A 50 W servo motor has to be held in a robot's elbow so that its belt can be tensioned by hand. The motor has a 40 mm square face, a 30 mm pilot 2.5 mm high, and four holes for M3 screws on a 46 mm circle; the screws come from the motor's side. The elbow offers two posts with M4 threads, 60 mm apart, one on each side of the motor's axis on a line square to the belt. The belt runs to a joint axis 32.8 mm from the motor's, and a bundle of wires about 12 mm thick follows that axis past the part. On the motor's far side the elbow's cast wall stands 54.6 mm from the joint axis. The belt pulls on the shaft with some 50 N, and the motor weighs 0.54 kg. Yearly quantity: 1,500.

Flat steel is enough here: 50 N of belt pull and a half-kilogram motor load the part lightly. It is laser-cut from 3 mm S235, tapped and zinc plated, with no bends.

The thickness follows from the motor. Its 2.5 mm pilot disappears in a 30.4 mm hole, and the four M3 screws find 3 mm of thread in the plate itself, so no nuts are needed behind it.

Two ears reach out to the posts and make the plate 75 mm long. Each has a slot 4.5 mm wide whose ends lie 3 mm apart, centre to centre, in the belt's direction. The motor can slide up to 1.5 mm either way as far as the slots go. Outward, as the belt is tensioned, the plate's edge meets the elbow's wall sooner, after 54.6 - 32.8 - 20.5 = 1.3 mm. That still takes up over 2 mm of belt, which is ample for one only 156 mm long. The body is only 41 mm across, little more than the motor's face. Its edge therefore stays 12.3 mm from the joint axis in the middle position, clear of the wires.

CAD program (FreeCAD, mm):

```python
"""J4 motor plate."""

import math
import FreeCAD as App
import Part
from FreeCAD import Vector


def polar(r, degrees, about=(0, 0)):
    return (about[0] + r * math.cos(math.radians(degrees)), about[1] + r * math.sin(math.radians(degrees)))


def ring(d, count, start=0, about=(0, 0)):
    return [polar(d / 2, start + 360 * k / count, about) for k in range(count)]


def outline(circles):
    """The face inside a band laid round the circles."""
    runs = []
    for (xa, ya, ra), (xb, yb, rb) in zip(circles, circles[1:] + circles[:1]):
        out = math.degrees(math.atan2(yb - ya, xb - xa) - math.acos((ra - rb) / math.hypot(xb - xa, yb - ya)))
        p = Vector(*polar(ra, out, (xa, ya)), 0)
        q = Vector(*polar(rb, out, (xb, yb)), 0)
        runs.append((p, q, out))
    edges = []
    for (x, y, r), (p, q, out), (s, _, turned) in zip(circles[1:] + circles[:1], runs, runs[1:] + runs[:1]):
        middle = Vector(*polar(r, out + (turned - out) % 360 / 2, (x, y)), 0)
        edges += [Part.LineSegment(p, q).toShape(), Part.Arc(q, middle, s).toShape()]
    return Part.Face(Part.Wire(edges))


CLEAR = {3: 3.4, 4: 4.5, 5: 5.5, 8: 9}  # ISO 273 medium
SMALL_PLATE_SCREWS = 60
MOTOR_FRAME, MOTOR_PILOT, MOTOR_PCD, MOTOR_M, MOTOR_COUNT = 40, 30, 46, 3, 4


def slot(at, degrees, length, width=CLEAR[4]):
    return [(*polar(side * length / 2, degrees, at), width / 2) for side in (1, -1)]


t = 3
ear, corner = SMALL_PLATE_SCREWS / 2, MOTOR_FRAME / 2 - 4
plan = [(ear + 0.5, 0, 7), (corner, corner, 4.5), (-corner, corner, 4.5), (-ear - 0.5, 0, 7), (-corner, -corner, 4.5), (corner, -corner, 4.5)]
holes = [(0, 0, MOTOR_PILOT + 0.4)]
taps = [(x, y, MOTOR_M) for x, y in ring(MOTOR_PCD, MOTOR_COUNT, 45)]
windows = [slot((side * ear, 0), 90, 3) for side in (1, -1)]

plate = outline(plan).extrude(Vector(0, 0, t))
openings = [Part.makeCylinder(d / 2, t + 2, Vector(x, y, -1)) for x, y, d in holes + taps]
for window in windows:
    openings.append(outline(window).translated(Vector(0, 0, -1)).extrude(Vector(0, 0, t + 2)))

result = plate.cut(openings)
Part.show(result)
```
